Where a levelling rod's bought eye is pinned to a robot's link plate, a ring on the 24.98 mm pin keeps the two apart. The eye's inner ring is 31 mm wide and 35 mm across its faces, while its housing is only 24 mm wide and must stay at least 7 mm from the plate; the rod pulls with up to 10 kN, so the pin should overhang as little as possible. An M12 screw clamps inner ring, spacer and plate together with about 40 kN, and at one of the ring's three places the pin is pushed in last; 450 a year.

Length is the first question. The eye's inner ring already stands (31 − 24) / 2 = 3.5 mm proud of its housing. Another 4 mm makes 7.5 mm of clearance, and more would only lengthen the pin's lever.

The outside is 34 mm, just within the inner ring's 35 mm face. It therefore supports nearly all of that face, and can't touch the housing as the eye tilts. The bore is 25.1 mm, an easy slip on the pin.

At one end the bore is opened by 1 mm, so that the pin picks up the loose ring as it comes through. The clamping presses on that end with 40,000 / (π/4 × (34² − 26.1²)) = 107 MPa. C45 takes this without settling, so the screw stays tight.

Such a ring is simply turned and parted off hollow bar, which also leaves its faces parallel.

The model, in OpenSCAD:

```openscad
// Rod spacer.

$fn = 96;

ROD_PIN_D = 25;
COLLAR_D = 34;
SHORT_COLLAR = 4;

// Revolves a half section of [diameter, z] points about z.
module turned(corners) {
    rotate_extrude()
        polygon([for (c = corners) [c[0] / 2, c[1]]]);
}

function collar_section(length) = [
    [ROD_PIN_D + 0.1, 0],
    [COLLAR_D, 0],
    [COLLAR_D, length],
    [ROD_PIN_D + 1.1, length],
    [ROD_PIN_D + 0.1, length - 0.5]
];

module rod_spacer() {
    turned(collar_section(SHORT_COLLAR));
}

rod_spacer();
```
